This holds a finger latch in a cabinet's removable side panel. The panel is 1 mm steel with powder on both faces, 1.16 in all, and has an opening 40 x 24.4. Take the opening's centre and the panel's outer face as datum, with the latch shooting in the plus direction along the 40.

The slider is 19.5 wide, its back is 13.5 behind the face, and its tail is at -23. A finger draws it back 7 mm. A spring 9 mm in outside diameter pushes the slider out, and its other end bears on this part with 5 to 10 N. The slider leaves at the plus end. There is 25 mm of room behind the face. It has to go in by hand without screws. Indoors, 8,000 a year.

It is a tub, 56 x 24 x 15.5, that covers the slider from behind and is open at the plus end. The closed end wall takes the spring and stops the slider after its 7 mm. ABS, injection moulded, suits 8,000 a year and gives springy hooks in the same piece.

The tub is pressed in from behind. Its ends are longer than the opening and stop against the sheet, while two hooks snap through and catch 0.6 mm over its edges. The gap between hooks and ends is 1.3, which leaves room for the powder. Slits beside each hook free it, and its inner face is relieved so it can bend in beside the slider.

The floor is 1.8 thick. The walls are 1.8 at the tub's open face and thin to 1.3 at the floor, since the outside leans more than the inside. Draft is 1 degree inside and 3 degrees outside, where the mould's halves shut on each other at the openings. That way no side cores are needed.

The part in FreeCAD (millimetres):

```python
"""Latch housing. A tub behind the panel; two hooks snap through the cut-out."""

import math

import FreeCAD as App
import Part
from FreeCAD import Vector

PANEL_T = 1
LATCH_CUT = (40, 24.4)
LATCH_WALL, LATCH_BACK, LATCH_TAIL, LATCH_TRAVEL, LATCH_PLAY, DRAFT = 1.8, 13.5, -23, 7, 0.2, 1
SHUT_OFF = 3  # draft of the walls with openings, in which the mould's halves shut on each other
SNAP_GAP = PANEL_T + 0.3  # between the housing's barbs and rims, with room for the powder


def block(x0, x1, width, z0, z1, lean=DRAFT):
    """A block with draft: it has these sizes at z0 and narrows toward z1."""
    y = width / 2
    inset = (z1 - z0) * math.tan(math.radians(lean))
    # a wedge narrows along its y axis, which is then turned up to z
    wedge = Part.makeWedge(
        x0, 0, -y, -y + inset, x0 + inset,
        x1, z1 - z0, y, y - inset, x1 - inset,
    )
    wedge.rotate(Vector(0, 0, 0), Vector(1, 0, 0), 90)
    wedge.translate(Vector(0, 0, z0))
    return wedge


def pocket(x0, x1, width, z0, z1):
    """The room of a core pin: open at z0, its other edges rounded to a quarter of the wall."""
    pin = block(x0, x1, width, z0, z1)
    edges = [e for e in pin.Edges if e.CenterOfMass.z > z0 + 0.01]
    return pin.makeFillet(LATCH_WALL / 4, edges)


def latch_housing_outside():
    return block(
        LATCH_TAIL - LATCH_TRAVEL - LATCH_WALL - LATCH_PLAY,
        LATCH_CUT[0] / 2 + 4,
        LATCH_CUT[1] - 2 * LATCH_PLAY,
        0,
        LATCH_BACK + LATCH_PLAY + LATCH_WALL,
        SHUT_OFF,
    )


floor, v = LATCH_BACK + LATCH_PLAY, LATCH_CUT[1] / 2 - LATCH_PLAY

housing = latch_housing_outside().cut(
    pocket(LATCH_TAIL - LATCH_TRAVEL - LATCH_PLAY, LATCH_CUT[0], 2 * (v - LATCH_WALL), 0, floor)
)

for x in (LATCH_PLAY - 1.5 * LATCH_CUT[0], LATCH_CUT[0] / 2 - LATCH_PLAY):
    rim = Part.makeBox(LATCH_CUT[0], 4 * v, 2 * SNAP_GAP, Vector(x, -2 * v, -SNAP_GAP))
    housing = housing.cut(rim)  # these rims lie behind the skin

for x in (-8, 6):
    housing = housing.cut(pocket(x, x + 2, 4 * v, 0, floor))  # slits that free the hooks

barb = Part.Face(Part.makePolygon([
    Vector(-6, v - LATCH_WALL, 0),
    Vector(-6, v - LATCH_WALL + 0.1, -1.6),
    Vector(-6, v - 0.2, -1.6),
    Vector(-6, v + 0.8, -0.5),
    Vector(-6, v + 0.8, 0),
    Vector(-6, v - LATCH_WALL, 0),
])).extrude(Vector(12, 0, 0))
housing = housing.fuse(barb).fuse(barb.mirror(Vector(0, 0, 0), Vector(0, 1, 0)))

# the hooks are relieved, and so bend in beside the slider
relief = Part.Face(Part.makePolygon([
    Vector(-7, v - LATCH_WALL - 0.3, floor - 1),
    Vector(-7, v - LATCH_WALL - 0.3, -2),
    Vector(-7, v - LATCH_WALL + 0.6, -2),
    Vector(-7, v - LATCH_WALL - 0.3, floor - 1),
])).extrude(Vector(14, 0, 0))
housing = housing.cut(relief).cut(relief.mirror(Vector(0, 0, 0), Vector(0, 1, 0)))

result = housing.removeSplitter()
Part.show(result)
```
